Design the hub that carries an undriven, steered wheel of a 10 t cart on a fixed spindle. The datum is the face that the wheel is bolted to; plus is outboard.

- Wheel: 20 mm disc, 125 mm centre bore, eight holes for M14 x 35 bolts on a 165 mm circle.
- Inner taper roller bearing: 60 x 110 x 23.75, back of its cone at -40.
- Outer one: 40 x 80 x 19.75, back of its cup at +45.
- Inboard of the large bearing, a lip seal of 85 x 110 x 12. The steering knuckle's face is at -65.
- A cap with an 80 mm spigot closes the outer end.
- Load: 37 kN upward at +45, at about 20 rpm, with blows from 5 mm steps.
- Grease-filled, in dusty halls. 80 a year.

The wheel's load acts near the outer bearing, which takes roughly four fifths of it, about 30 kN. The hub must hold both cups in line under blows, so it is one piece of ductile iron. It is sand cast, as turning it from bar would waste most of the bar, and then turned from both ends.

Each bore does two jobs. The 110 mm seat takes the large cup and the seal, and the 80 mm seat the small cup and the cap. Both are 0.03 mm tight. Shoulders of 6 and 5 mm back the cups, with room for grease between them.

The wall is 11 mm round the large cup and 8 mm at the nose. The flange is 200 mm across and 18 mm thick, tapped M14, so the bolts hold on 15 mm of thread. A spigot of 124.9 mm centres the wheel. The inner end stops at -54, 11 mm clear of the knuckle.

The model, in build123d:

```python
"""Steered hub."""

from build123d import *

DISC_T = 20
STEER_SPIGOT = 125
BOLT_CIRCLE = 165
WHEEL_BOLTS = 8
SLIP = 0.1
N7 = 0.03
B30208 = (40, 80, 19.75, 18, 16)
B30212 = (60, 110, 23.75, 22, 19)
STEER_HUB_FLANGE = (200, 18)
STEER_HUB_ENDS = (-54, 84)
STEER_HUB_NOSE = 96
STEER_CONE_Z = -40
STEER_CUP_Z = 45


def section(*corners, edge=0):
    """Half section of a round piece from (diameter, z) corners, anticlockwise; edge chamfers its square outer corners."""
    points, outline = [Vector(d / 2, z) for d, z in corners], []
    for before, point, after in zip(points[-1:] + points, points, points[1:] + points[:1]):
        come, go = point - before, after - point
        if edge and point.X > 0 and come.normalized().cross(go.normalized()).Z > 0.999:
            size = min(edge, 0.4 * come.length, 0.4 * go.length)
            outline += [point - come.normalized() * size, point + go.normalized() * size]
        else:
            outline.append(point)
    with BuildSketch(Plane.XZ) as half:
        Polygon(*outline, align=None)
    return half.sketch


(inner, outer), (flange, t), cup = STEER_HUB_ENDS, STEER_HUB_FLANGE, STEER_CONE_Z + B30212[2]
large, small = B30212[1] - N7, B30208[1] - N7
with BuildPart() as hub:
    revolve(section((large, inner), (B30212[1] + 22, inner), (B30212[1] + 22, -t - 4), (B30212[1] + 30, -t), (flange, -t), (flange, 0), (STEER_SPIGOT - SLIP, 0), (STEER_SPIGOT - SLIP, DISC_T + 2),
                    (STEER_HUB_NOSE + 8, STEER_CUP_Z + 10), (STEER_HUB_NOSE, STEER_CUP_Z + 14), (STEER_HUB_NOSE, outer), (small, outer), (small, STEER_CUP_Z),
                    (B30208[1] - 10, STEER_CUP_Z), (B30208[1] - 10, STEER_CUP_Z - 10), (B30212[1] - 12, cup), (large, cup), edge=1), Axis.Z)
    with PolarLocations(BOLT_CIRCLE / 2, WHEEL_BOLTS):
        Hole(14 / 2)

result = hub.part
```
